This is the central upright of a benchtop baking machine. It holds two linkages and a hot mould's carrier in line. Coordinates are (x rearward from the mould's parting plane, z up from the bench), in mm.

- Base top at z 19; back plate at x 218; mould carrier bears at x 53, z 171 to 293.
- Arm pivots, 8 mm bolts in flanged bushes: (-63, 98) and (168, 355). Each arm is two plates, 12 apart, astride the spine.
- Crank axes (115, 57) and (168, 141), with 37 × 13 bearings. Gearboxes sit on the far side; their 36 mm motor cans reach through to the near face, leaning 21°.
- Guide tubes, 22 mm: (-10, 34) and (193, 376). A cap holds the upper one down, with M5 screws at x 175 and 211.
- Near face: main board, three relays with their cover, and a lead cleat. Far face: power supply, buffer, terminal block, drip hood, lead guide, lead clips and earth lugs. Covers on both. All these take 32 M3 and 6 M4 threads, and two 16 mm holes let leads through.
- Rods run in the spine's mid-plane from the cranks to pins at (-61.5, 60) and (201.5, 348).
- Pull on the arm pivots: 3,470 N forward on the lower, 3,260 N upward on the upper.
- Ten a year.

All the axes must keep their places relative to one another, so I put them in one plate. It is 6061, milled to 10 mm from 12 mm stock. That thickness leaves 1 mm on each side to the arm plates, which the bushes' 1 mm flanges would fill, so spot faces take the plate down to 9.7 mm at the pivots and give 0.3 mm of play in all.

The rods lie in the plate's own plane, so it has two long windows for them and two more for the motor cans. A critical bridge lies above the lower window, behind the arm pivot, where a pocket thins its upper 15 mm to 4 mm and leaves about 290 mm². With 3,470 N on it I count 12 MPa of tension and about 20 MPa of bending, which is low for 6061-T6.

Pivot and guide bores are cut from the near side; the pivots get a spot face and a lead-in on the far side too. The crank bearings' seats come from the far side, 8.5 mm deep against a lip, so the gearbox closes them. The upper guide tube lies half sunk in the top edge. Base, back plate and carrier screw into M5 threads in the edges, and two dowels fix the base's position.

CAD program (CadQuery, mm):

```python
"""Spine."""

import math
import cadquery as cq

SLOPE = 21  # the ramp, the roof and both motors lean alike


def slanted(along, across):
    """A place measured along the slope and square to it."""
    return polar(polar((0, 0), along, SLOPE), across, SLOPE + 90)


def polar(start, length, angle):
    return start[0] + length * math.cos(math.radians(angle)), start[1] + length * math.sin(math.radians(angle))


def rising(height, x, radius=0):
    """The corner at x on a sloping line that has this height at x = 0."""
    return x, height + x * math.tan(math.radians(SLOPE)), radius


def near(part, places, y):
    """Places parallel to the spine, looking out of the near side."""
    return part.copyWorkplane(cq.Workplane("XZ", origin=(0, -y, 0))).pushPoints(places)


def far(part, places, y):
    """The same, looking out of the far side."""
    return part.copyWorkplane(cq.Workplane("ZX", origin=(0, y, 0))).pushPoints([(z, x) for x, z in places])


SIDES = (-1, 1)  # near, far
PITCH = {3: 0.5, 4: 0.7, 5: 0.8, 6: 1, 8: 1.25, 10: 1.5}
CLEAR = {3: 3.4, 4: 4.5, 5: 5.5, 6: 6.6}
SUNK_HEAD = {3: (6.72, 2), 4: (8.96, 2.5), 5: (11.2, 3)}  # ISO 10642: across, socket
LEAD_IN = 0.3
CORNER = 6.5  # inside corners of deep pockets
FOOT_H, BASE_T = 9, 10
DECK = FOOT_H + BASE_T
FRONT_X = -116
BACK_X = 218
SPINE_SCREW_X, SPINE_DOWEL_X = (-98, -40, 60, 130, 195), (-70, 177)
DOWEL_D = 4
DOWEL_IN = 6
POCKET_H = 6
LOWER_AXIS = (115, 57)
LOWER_PIVOT = (-63, 98)
LOWER_GUIDE = (-10, 34)
UPPER_AXIS = (168, 141)
UPPER_PIVOT = (168, 355)
UPPER_GUIDE = (193, 376)
BUSH_D, BUSH_SPAN = 10, 9.7  # seat of the flanged bushes 8 x 10, and the width between their flanges
TUBE_D = 22
TUBE_PRESS = 0.05
SHOULDER_Z = 3.5
CRANK_SEAT = 37
CRANK_LIP = 33
MOTOR_PITCH = 36
MOTORS = [(LOWER_AXIS, SLOPE + 180), (UPPER_AXIS, SLOPE)]
SPINE_T = 10
FACE = SPINE_T / 2
RAMP_Z = 141
ROOF_Z = 317
THROAT_X = 74
TONGUE_X = 53
TONGUE_TOP = 294
NOSE_R = 42
CROWN_R = 25
SADDLE_Z = UPPER_GUIDE[1]  # the upper guide tube lies half sunk in the spine's top, under a cap
SADDLE_SCREW_X = 18
SADDLE_SCREWS = [(UPPER_GUIDE[0] + s * SADDLE_SCREW_X, 0) for s in SIDES]
SPINE_OUTLINE = [(FRONT_X, DECK), (BACK_X, DECK), (BACK_X, SADDLE_Z), ((SADDLE_Z - ROOF_Z) / math.tan(math.radians(SLOPE)), SADDLE_Z), rising(ROOF_Z, THROAT_X, CROWN_R),
                 (THROAT_X, TONGUE_TOP, CORNER), (TONGUE_X, TONGUE_TOP), rising(RAMP_Z, TONGUE_X, CORNER), rising(RAMP_Z, FRONT_X, NOSE_R)]
LOWER_WINDOW = [(-76, 47, 12), (83, 47, CORNER), (83, 81, CORNER), (0, 86, 40), (-45, 93, 12), (-50, 76, 10), (-76, 75, 12)]
UPPER_WINDOW = [(158, 172, CORNER), (199, 172, CORNER), (203, 250, 40), (209.5, 316, 12), (215, 332, 12), (215, 361, 12), (187, 361, 11), (186, 338, 14), (162, 336, 12)]
CAN_WINDOW = [(-95, -19.5, CORNER), (-30, -19.5, CORNER), (-30, 19.5, CORNER), (-95, 19.5, CORNER)]  # along each motor
BACK_SCREW_Z = (45, 112, 182, 240)
RAMP_ACROSS = RAMP_Z * math.cos(math.radians(SLOPE))
GUIDE_ALONG = 21
GUIDE_SIZE = (22, 24, 14)
GUIDE_PLAY = 0.2
GUIDE_SCREW = (14.5, -12.5)
GUIDE_POST = slanted(GUIDE_ALONG + GUIDE_SCREW[0], RAMP_ACROSS + GUIDE_SCREW[1])
LEAD_SLOT = [slanted(GUIDE_ALONG + a * (GUIDE_SIZE[0] / 2 + GUIDE_PLAY), RAMP_ACROSS + b * (GUIDE_SIZE[2] + GUIDE_PLAY)) for a, b in ((-1, -1), (1, -1), (1, 1), (-1, 1))]
SPINE_POCKETS = [[(96, 176), (146, 176), (146, 229), (96, 229)], [(119, 284), (152, 284), (152, 364), (119, 351)], LEAD_SLOT]  # on the far side
SPINE_SCREW, SPINE_SINK = (125, 93), 4  # a sunk screw between the motors
MAINS_HOLE = slanted(84, 75.5)
SUPPLY_HOLE = (112, 156)
LEAD_HOLE_D = 16
SIDE_WELLS, SHOULDER_WELLS = [(19, 37), (160, 28), (212.5, 309), (91, 338)], [(-43, 115), (-108, 29)]
CARRIER_SCREW_Z = (185, 232, 280)
BOARD_AT = (80, 165)
BOARD_HOLES = [(64, 121), (20, 82), (40, 24), (5, 121), (10, 5)]
SUPPLY_AT = (117, 191)
SUPPLY_HOLES = (69.9, 44.5)
SSR_AT = [slanted(s, 103.5) for s in (42, 66, 90)]
SSR_PITCH = 31
EARTH_AT, EARTH_SCREW = (208, 165), 4
SPINE_LUGS = [((-74, 28), 180), ((186, 45), 0), ((204, 32), 180)]
BUFFER_AT = (59, 35)
BUFFER_PITCH = 50
TERMINALS_AT = (113, 252)
TERMINALS_EAR = -16.5
SOCKETS = {"front": 22, "fixed": 0, "core": -22}
CLIP_SCREWS = [(110, 304.5), slanted(66, 112)]
HOOD_AT = (160, 268)
HOOD_SLOPE = 10
HOOD_SCREW_X = (6.5, 72)
HOOD_SCREW_DROP = 7
HOOD_SCREWS = [polar(polar(HOOD_AT, x, 180 - HOOD_SLOPE), HOOD_SCREW_DROP, -90 - HOOD_SLOPE) for x in HOOD_SCREW_X]
BAY_SCREWS = [slanted(23, 92), slanted(101, 70)]
CLEAT_AT = (101, 305)
CLEAT_SCREW = (-14, 11)


def pair(middle, pitch, angle):
    return [polar(middle, s * pitch / 2, angle) for s in SIDES]


def turned(axis, turn, x, y):
    """A place measured from a motor's axis, along the motor and square to it."""
    return polar(polar(axis, x, turn), y, turn + 90)


BOARD_POSTS = [(BOARD_AT[0] + x, BOARD_AT[1] + z) for x, z in BOARD_HOLES]
SUPPLY_POSTS = [(SUPPLY_AT[0] + a * SUPPLY_HOLES[0] / 2, SUPPLY_AT[1] + b * SUPPLY_HOLES[1] / 2) for a in SIDES for b in SIDES]
SSR_SCREWS = [p for middle in SSR_AT for p in pair(middle, SSR_PITCH, SLOPE + 90)]
TERMINALS_SCREWS = pair(polar(TERMINALS_AT, TERMINALS_EAR, 90), 2 * SOCKETS["front"], 0)
BUFFER_SCREWS = pair(BUFFER_AT, BUFFER_PITCH, 0)
CLEAT_SCREWS = [CLEAT_AT, (CLEAT_AT[0] + CLEAT_SCREW[0], CLEAT_AT[1] + CLEAT_SCREW[1])]
MOTOR_SCREWS = [turned(axis, turn, a * MOTOR_PITCH / 2, b * MOTOR_PITCH / 2) for axis, turn in MOTORS for a in SIDES for b in SIDES]


def outline(corners, y=0):
    """A closed line through corners (x, z), or (x, z, radius) where one is rounded."""
    points = [cq.Vector(c[0], c[1]) for c in corners]
    line = cq.Workplane("XZ", origin=(0, y, 0))
    for k, (here, corner) in enumerate(zip(points, corners)):
        back, ahead = (points[k - 1] - here).normalized(), (points[(k + 1) % len(points)] - here).normalized()
        radius, half = (*corner, 0)[2], back.getAngle(ahead) / 2
        run = radius / math.tan(half) if radius else 0
        start = here + back * run
        line = line.lineTo(start.x, start.y) if k else line.moveTo(start.x, start.y)
        if radius:
            middle = here + (back + ahead).normalized() * (radius / math.sin(half) - radius)
            line = line.threePointArc(middle, here + ahead * run)
    return line.close()


def seat(places, d, depth):
    """A bore that fits something, with its lead-in."""
    return places.cskHole(d, d + 2 * LEAD_IN, 90, depth)


def tap(places, d, depth):
    """A blind thread; the drill goes two pitches deeper."""
    return places.cboreHole(d - PITCH[d], d, depth, depth + 2 * PITCH[d])


def countersink(places, d):
    return places.cskHole(CLEAR[d], SUNK_HEAD[d][0], 90)


spine = outline(SPINE_OUTLINE).extrude(FACE, both=True)
can_windows = [[(*turned(axis, turn, x, y), r) for x, y, r in CAN_WINDOW] for axis, turn in MOTORS]
for window in [LOWER_WINDOW, UPPER_WINDOW, *can_windows]:
    spine = spine.cut(outline(window).extrude(FACE, both=True))
for corners in SPINE_POCKETS:
    spine = spine.cut(outline([(*p, CORNER) for p in corners], FACE).extrude(POCKET_H))

for places, d in (([UPPER_GUIDE], TUBE_D + TUBE_PRESS), ([LOWER_AXIS, UPPER_AXIS], CRANK_LIP), ([MAINS_HOLE, SUPPLY_HOLE], LEAD_HOLE_D),
                  ([EARTH_AT, *[at for at, _ in SPINE_LUGS], *CLIP_SCREWS, SPINE_SCREW], EARTH_SCREW),
                  (SIDE_WELLS + SHOULDER_WELLS + BOARD_POSTS + SUPPLY_POSTS + SSR_SCREWS + TERMINALS_SCREWS + BUFFER_SCREWS + HOOD_SCREWS + BAY_SCREWS + CLEAT_SCREWS + [GUIDE_POST], 3)):
    spine = near(spine, places, FACE).hole(d)
spine = near(spine, [SPINE_SCREW], FACE).hole(9, SPINE_SINK)

for side in (near, far):
    spine = side(spine, [LOWER_PIVOT, UPPER_PIVOT], FACE).hole(16, FACE - BUSH_SPAN / 2)  # spot faces for the bushes' flanges
    spine = seat(side(spine, [LOWER_PIVOT, UPPER_PIVOT], BUSH_SPAN / 2), BUSH_D, BUSH_SPAN)
spine = seat(near(spine, [LOWER_GUIDE], FACE), TUBE_D, SPINE_T)
spine = tap(spine.copyWorkplane(cq.Workplane("XY", origin=(0, 0, SADDLE_Z))).pushPoints(SADDLE_SCREWS), 5, 9)
spine = seat(far(spine, [LOWER_AXIS, UPPER_AXIS], FACE), CRANK_SEAT, FACE + SHOULDER_Z)
spine = countersink(near(spine, MOTOR_SCREWS, FACE), 4)

underside = cq.Workplane("YX", origin=(0, 0, DECK))
back = cq.Workplane("YZ", origin=(BACK_X, 0, 0))
tongue = cq.Workplane("ZY", origin=(TONGUE_X, 0, 0))
spine = tap(spine.copyWorkplane(underside).pushPoints([(0, x) for x in SPINE_SCREW_X]), 5, 11.5)
spine = tap(spine.copyWorkplane(back).pushPoints([(0, z) for z in BACK_SCREW_Z]), 5, 11.5)
spine = tap(spine.copyWorkplane(tongue).pushPoints([(z, 0) for z in CARRIER_SCREW_Z]), 5, 16.5)
spine = seat(spine.copyWorkplane(underside).pushPoints([(0, x) for x in SPINE_DOWEL_X]), DOWEL_D, DOWEL_IN + 0.5)

result = spine
```
